- Lines the cable way through the middle of a robot's waist and keeps gear grease off the cables. It stands still on the base.
- Datum: the underside of the base's roof; heights run upward.
- Roof: 32 mm thick, with a 100.1 mm bore. Four M6 threads open downward on a 122 mm circle, 90° apart. A 100 x 2 O-ring lies in a recess round the bore's lower edge.
- A gear with a 106 mm bore turns round the tube from 95 to 213 mm, at up to 650 rpm.
- A shaft seal for 100 mm, at 216 to 228 mm, turns on the tube at up to 18 rpm.
- The turret's lip, with a 96 mm opening, begins at 237 mm.
- Cables need a free way of at least 75 mm, with a bushing 3 mm thick in the lower mouth.
- Load: seal drag only.
- 3,000 a year.

The seal and the roof's bore settle the outside at 100 mm, which leaves 3 mm all round inside the turning gear. An 88 mm bore gives the cables 82 mm inside the bushing and leaves a 6 mm wall, ample for seal drag.

The tube is turned from C45 hollow bar in one piece with its flange, so there is no weld to leak or to pull the seal's track out of round. The track needs no hardening, as the lip rubs at only 0.1 m/s.

The flange is 140 mm across and 8 mm thick. It bolts up against the roof through four 6.6 mm holes and closes the O-ring's recess. The upper end stands 233 mm above the datum, 5 mm past the seal and 4 mm short of the turret's lip. The tube is pushed up into the seal from the grease side, against the lip, and a plain 0.5 mm chamfer is too small to lead it on: it would leave the end 99 mm across, where a seal for 100 mm wants about 94.5 mm, so the lip could catch and fold back. The chamfer there is therefore 2.75 mm deep at 30° to the axis, with its edges rounded to 0.5 mm. With the rounding it is 4.9 mm long, which fits in the 5 mm past the seal. Between it and the bore's own 0.5 mm chamfer, the very end keeps a flat 2.5 mm wide. The tube is blackened.

CAD program (CadQuery, mm):

```python
"""Cable tube. z = 0 is the flange's lower face, 8 mm below the underside of the roof."""

import math
import cadquery as cq

CLEARANCE = {4: 4.5, 5: 5.5, 6: 6.6, 8: 9, 10: 11, 12: 13.5, 16: 17.5, 20: 22}  # ISO 273
LEAD_IN = 0.5

TUBE_D, TUBE_SCREWS = 100, (122, 4, 45)  # screws: circle's diameter, count, start angle
FLANGE_D, FLANGE_HEIGHT = 140, 8
BORE_D, TUBE_END = 88, 241
SEAL_LEAD = (2.75, 30, 0.5)  # chamfer that opens the seal's lip from its grease side: depth, angle to the axis, radius of its edges


def profile():
    """The half section of the tube, anticlockwise, with a lead-in on each outer corner and the seal's lead-in at the upper end."""
    flange, tube, bore = FLANGE_D / 2, TUBE_D / 2, BORE_D / 2
    depth, angle, _ = SEAL_LEAD
    return [
        (flange - LEAD_IN, 0),
        (flange, LEAD_IN),
        (flange, FLANGE_HEIGHT - LEAD_IN),
        (flange - LEAD_IN, FLANGE_HEIGHT),
        (tube, FLANGE_HEIGHT),
        (tube, TUBE_END - depth / math.tan(math.radians(angle))),
        (tube - depth, TUBE_END),
        (bore + LEAD_IN, TUBE_END),
        (bore, TUBE_END - LEAD_IN),
        (bore, LEAD_IN),
        (bore + LEAD_IN, 0),
    ]


def make_cable_tube():
    circle_d, count, start = TUBE_SCREWS
    holes = (
        cq.Workplane("XY")
        .polarArray(circle_d / 2, start, 360, count)
        .circle(CLEARANCE[6] / 2)
        .extrude(FLANGE_HEIGHT)
    )
    return (
        cq.Workplane("XZ")
        .polyline(profile())
        .close()
        .revolve(360, (0, 0), (0, 1))
        # both edges of the seal's lead-in
        .edges("%CIRCLE")
        .filter(lambda e: e.Center().z > TUBE_END / 2 and e.radius() > BORE_D / 2 + 2 * LEAD_IN)
        .fillet(SEAL_LEAD[2])
        .cut(holes)
    )


result = make_cable_tube()
```
